The front wheels of a light indoor rover aren't driven. Each is fixed to a short axle that turns in a plastic bush. Measure along the axis from the bush's inner end, outward positive.

- Bush: 0 to 24.8 mm, bore 6.1 mm. Its inner end is open, with free space behind.
- Wheel hub: from 25 to 50.3 mm, bore 6 mm. It is held by one radial M3 screw at 30.5 mm, whose tip reaches to 2.4 mm from the axis.
- The tyre's middle is at 46.5 mm, its radius 35 mm.
- Wheel load 11 N, with as much sideways at the floor.
- The wheel must not pull off, and end play must stay under 0.6 mm.
- It must come apart for service.
- Speed about 50 rpm; dry floors, some dust.
- Quantity: 100 a year.

Stiffness and a smooth journal matter more here than strength. At the bush's mouth the moment is 11 × 21.7 + 11 × 35 = 624 N mm, which stays under 40 MPa even where the flat begins. Free-cutting steel bar is enough. It is turned, ground to 5.94 mm and zinc-plated 5 µm thick, to 5.95 mm, which leaves 0.15 mm of clearance in the bush and 0.05 in the wheel.

The axle is 46 mm long and reaches 18 mm into the hub. A flat, 2.4 mm from the axis, gives the wheel's screw a seat. It starts 1 mm inside the hub, so the journal stays round along the whole bush.

The wheel's hub stops inward movement. Outward, an E-clip does, in a groove 0.75 mm wide and 4 mm in diameter just behind the bush, with 2 mm of bar left beyond it. The end play comes to 0.45 mm. Both ends have 0.4 mm chamfers.

CAD program (build123d, mm):

```python
"""Idler axle, with a flat for the wheel's screw. z runs outward from the inner face of the bracket that holds the bush; the bush's inner end is at z = -11."""

from build123d import *

BORE = 6  # of the wheel's hub
JOURNAL = 5.95  # fits that bore, and turns in the bush's 6.1
LEAD_IN = 0.4
PLAY = 0.2
DECK_T = 1
BRACKET_Y = 71
SHAFT_L = 32
SHAFT_FLAT = 2.4
HUB_Y = 84
HUB_FROM = HUB_Y - BRACKET_Y + DECK_T  # measured from the bracket's inner face, z = 0
IDLER_SHANK = 12
CLIP_GROOVE_D = 4
CLIP_GROOVE_W = 0.75
CLIP_LAND = 2
CLIP_Z = DECK_T - IDLER_SHANK - PLAY - CLIP_GROOVE_W
IDLER_FROM, IDLER_FLAT_FROM = CLIP_Z - CLIP_LAND, HUB_FROM + 1
ON_FLOOR = (Align.CENTER, Align.CENTER, Align.MIN)


def end_edges(part):
    """The round edges on a turned piece's two end faces."""
    rounds = part.edges().filter_by(GeomType.CIRCLE).group_by(Axis.Z)
    return rounds[0] + rounds[-1]


with BuildPart() as axle:
    with Locations((0, 0, IDLER_FROM)):
        Cylinder(JOURNAL / 2, SHAFT_L - IDLER_FROM, align=ON_FLOOR)
    chamfer(end_edges(axle), LEAD_IN)
    with BuildSketch(Plane.XY.offset(CLIP_Z)):
        Circle(BORE)
        Circle(CLIP_GROOVE_D / 2, mode=Mode.SUBTRACT)
    extrude(amount=CLIP_GROOVE_W, mode=Mode.SUBTRACT)
    with Locations((SHAFT_FLAT, 0, IDLER_FLAT_FROM)):
        Box(BORE, BORE, SHAFT_L, align=(Align.MIN, Align.CENTER, Align.MIN), mode=Mode.SUBTRACT)

result = axle.part
```
